This level member carries one end of a glass-working table, between two slotted corner legs whose inner faces stand 2,180 mm apart. From its middle, four joists butt against its inner side at 300 and 900 mm to each hand, and a middle leg stands under it at 0; all are 60 mm square, with M8 screw ports in their ends, two of them used, at (−15, −15) and (15, 15) mm from their axes. It takes about 820 N of table and glass, spread over the joists, may sag by 1 mm at most, and is needed 40 times a year in a dry workshop.

The neighbours are 60 mm square, so I saw this rail from 60 × 60 slotted aluminium profile, 2,180 long. Its faces then lie flush with theirs, and the extrusion already has slots and screw ports.

Joists and leg are held by screws standing in their own ends, with the heads captive in this rail's slots. A key must reach those heads, so I drill 6.6 mm holes right through the rail, two on the diagonal at each joist and two at the middle leg. No bracket is needed, and nothing stands out under the table.

Each end has four M8 threads, 22 deep, in the profile's ports, for screws whose heads sit in the corner legs' slots.

The middle leg halves the span. With 450 N in the middle of 1,060 mm and a second moment near 437,000 mm⁴, the rail sags by about 0.4 mm.

CAD program (CadQuery, mm):

```python
"""End rail."""

import cadquery as cq

BOTH = (-1, 1)


def pm(*sizes):
    """Each size, to both sides of the middle."""
    return sorted(side * size for size in sizes for side in BOTH)


# slot 8
SLOT_OPENING = 8.2
SLOT_LIP = 2.1
SLOT_CAVITY = 16.5
SLOT_UPRIGHT = 4.8  # depth at which the cavity begins to narrow
SLOT_DEPTH = 9

PROFILE = 60
HALF = PROFILE / 2
SLOT_AT = 15  # two slots a face, with a screw port behind each pair
LEG_Y = 1120
END_RAIL_L = 2 * LEG_Y - PROFILE
JOIST_Y = pm(300, 900)  # joists under the bed
PORT_D = 8
PORT_CORE = 6.8  # tap drill
PORT_THREAD = 22  # M8 button heads lie in the other member's slots and are tightened through it
KEY_HOLE = 6.6
PORTS = pm(SLOT_AT)
DIAGONAL = [(-SLOT_AT, -SLOT_AT), (SLOT_AT, SLOT_AT)]
ALL_PORTS = [(y, z) for y in PORTS for z in PORTS]


def mirrored(half):
    return half + [(-x, y) for x, y in half[::-1]]


def t_slot(at):
    """A T-slot along the top face, to be cut from the profile."""
    half = [
        (SLOT_OPENING / 2, 1),
        (SLOT_OPENING / 2, -SLOT_LIP),
        (SLOT_CAVITY / 2, -SLOT_LIP),
        (SLOT_CAVITY / 2, -SLOT_UPRIGHT),
        (SLOT_OPENING / 2, -SLOT_DEPTH),
    ]
    points = [(at + x, HALF + y) for x, y in mirrored(half)]
    return cq.Workplane("YZ").polyline(points).close().extrude(END_RAIL_L / 2, both=True)


def frame_profile():
    """60 x 60 slotted profile, slot 8."""
    profile = cq.Workplane("XY").box(END_RAIL_L, PROFILE, PROFILE).edges("|X").fillet(2)
    for at in PORTS:
        slot = t_slot(at)
        for turn in (0, 90, 180, 270):
            profile = profile.cut(slot.rotate((0, 0, 0), (1, 0, 0), turn))

    arm = [(9, 11.5), (9, 19.5), (4.5, 24), (4.5, 27.5), (-4.5, 27.5), (-4.5, 24), (-9, 19.5), (-9, 11.5)]
    cavity = arm + [(-y, x) for x, y in arm] + [(-x, -y) for x, y in arm] + [(y, -x) for x, y in arm]
    profile = profile.cut(
        cq.Workplane("YZ").polyline(cavity).close().extrude(END_RAIL_L / 2, both=True)
    )
    return profile.cut(
        cq.Workplane("YZ").pushPoints(ALL_PORTS).circle(PORT_CORE / 2).extrude(END_RAIL_L / 2, both=True)
    )


def key_holes(plane, at):
    return cq.Workplane(plane).pushPoints(at).circle(KEY_HOLE / 2).extrude(HALF, both=True)


def end_threads(side):
    return (
        cq.Workplane("YZ", origin=(side * END_RAIL_L / 2, 0, 0))
        .pushPoints(ALL_PORTS)
        .circle(PORT_D / 2)
        .extrude(-side * PORT_THREAD)
    )


def make_end_rail():
    rail = frame_profile()
    rail = rail.cut(key_holes("XZ", [(at + x, z) for at in JOIST_Y for x, z in DIAGONAL]))
    rail = rail.cut(key_holes("XY", DIAGONAL))
    for side in BOTH:
        rail = rail.cut(end_threads(side))
    return rail


result = make_end_rail()
```
